Design the rod that joins an air piston to the fork of a toggle clamp and, when turned, changes the distance between them. Measured from the piston's hub, the fork's shoulder stands at 90.5 mm in the shortest setting, and its M8 x 1 spindle, 69 mm long, must then disappear into the rod; at the hub end an M6 stud enters by 8.5 mm, and in between the rod slides through a bronze gland of 11.97 mm bore with a rubber seal. A target ring of 11 mm bore and 7 mm width sits at the fork end and turns with the rod, and a padded M4 screw in the ring's middle must reach the spindle; the push is 1,005 N at most, the air is oil-free, and 15,000 are needed a year.

The spindle has to vanish inside, so the rod is hollow for most of its length: M8 x 1, 70.5 mm deep from the fork end. The M6 thread is 10 mm deep from the other end. About 5 mm of solid steel stays between the two drillings as drawn, with flat ends; the points of ordinary 118° drills take 2.1 mm and 1.5 mm of that. The 1.4 mm left is still solid, so cylinder air can't escape through the rod.

I turn it from 42CrMo4 and grind it to 11.91 mm, and 10 µm of hard chrome brings it to 11.93 mm, a running fit in the gland. At the weakest place, the cross hole near the fork end, some 38 mm² of steel remain, so 1,005 N is only about 26 MPa. Wear and straightness matter more than strength.

The last 7.2 mm are turned down to 10.97 mm for the ring, which leaves it 0.2 mm of end play. A 30° cone leads up to the full diameter and spares the rubber seal at assembly. A 4.1 mm cross hole through one wall lets the M4 screw reach the spindle.

The model, in build123d:

```python
"""Piston rod. Turned, it screws the fork's spindle out and lessens the opening."""

import math
from build123d import *

M6 = (6, 1)
M8_FINE = (8, 1)
LEAD_IN = 0.3
SEAL_ANGLE = 30
RUN_OUT = 2.5  # pitches drilled beyond a blind thread
RUNNING = 0.03
CRANK_X, CRANK_Y, TOGGLE_SPAN = 20, 2, 30  # the crank pin's place when shut; fully open, link and crank stay 26 degrees out of line
ROD_Y = CRANK_Y - TOGGLE_SPAN  # at dead centre the link lies square to the rod
PIN_D = 12
FORK_PIN_D = PIN_D - 0.01
CRANK_PIN_D = PIN_D - 0.02
TOGGLE_PLAY = (PIN_D - FORK_PIN_D) + (PIN_D - CRANK_PIN_D) / 2  # at the link's two pins, one in the fork and one in the crank
STOP_PRELOAD = 0.025  # about 1.7 kN in the link at dead centre, and 1 kN at home
LINK = TOGGLE_SPAN + TOGGLE_PLAY + STOP_PRELOAD  # so that the clamp's arm stands square when shut
OVER_CENTRE = 0.8  # locks without air, and unlocks with the air that shut it
OPENING = 135


def fork_x(opened):
    """Place of the fork pin along the rod when the arm is so many degrees open."""
    eye = Vector(CRANK_X, CRANK_Y).rotate(Axis.Z, -opened)
    return eye.X - math.sqrt(LINK**2 - (eye.Y - ROD_Y) ** 2)


FORK_OPEN, FORK_SHUT = fork_x(OPENING), CRANK_X + OVER_CENTRE
STROKE = FORK_SHUT - FORK_OPEN
ROD_D, ROD_L, ROD_TAP = 12, 90.5, 10
ROD_PLAY = 0.09  # the chrome takes 0.02 of it, and pressing the gland in 0.03
SPINDLE_L = math.ceil(STROKE) + M8_FINE[0]  # the housing's end wall stops the fork while 8 mm of the thread are still in the rod
SPINDLE_TAP = SPINDLE_L + 1.5
COLLAR_BORE = 11
COLLAR_W = 7
NOSE_D, NOSE_L = COLLAR_BORE - RUNNING, COLLAR_W + 0.2
NOSE_LEAD = (ROD_D - ROD_PLAY - NOSE_D) / 2 / math.tan(math.radians(SEAL_ANGLE))  # leads the rod through its seal
FRICTION_Z, FRICTION_HOLE = ROD_L - NOSE_L + COLLAR_W / 2, 4.1
LOW = (Align.CENTER, Align.CENTER, Align.MIN)
HIGH = (Align.CENTER, Align.CENTER, Align.MAX)


def facing(normal, points):
    """Places for holes, their z out of the face."""
    return [Plane(origin=point, z_dir=normal).location for point in points]


def led_in(d, depth):
    CounterSinkHole(d / 2, d / 2 + LEAD_IN, depth, 90)


def tapped(thread, depth):
    d, pitch = thread
    led_in(d, depth)
    Cylinder((d - pitch) / 2, depth + RUN_OUT * pitch, align=HIGH, mode=Mode.SUBTRACT)


shank = ROD_L - NOSE_L - NOSE_LEAD
with BuildPart() as p:
    Cylinder((ROD_D - ROD_PLAY) / 2, shank, align=LOW)
    chamfer(p.edges().sort_by(Axis.Z)[0], LEAD_IN)
    with Locations((0, 0, shank)):
        Cone((ROD_D - ROD_PLAY) / 2, NOSE_D / 2, NOSE_LEAD, align=LOW)
    Cylinder(NOSE_D / 2, ROD_L, align=LOW)
    chamfer(p.edges().sort_by(Axis.Z)[-1], LEAD_IN)
    with Locations((0, 0, ROD_L)):
        tapped(M8_FINE, SPINDLE_TAP)
    with Locations(*facing((0, 0, -1), [(0, 0, 0)])):
        tapped(M6, ROD_TAP)
    with Locations(*facing((0, -1, 0), [(0, 0, FRICTION_Z)])):
        Cylinder(FRICTION_HOLE / 2, ROD_D, align=LOW, mode=Mode.SUBTRACT)

result = p.part
```
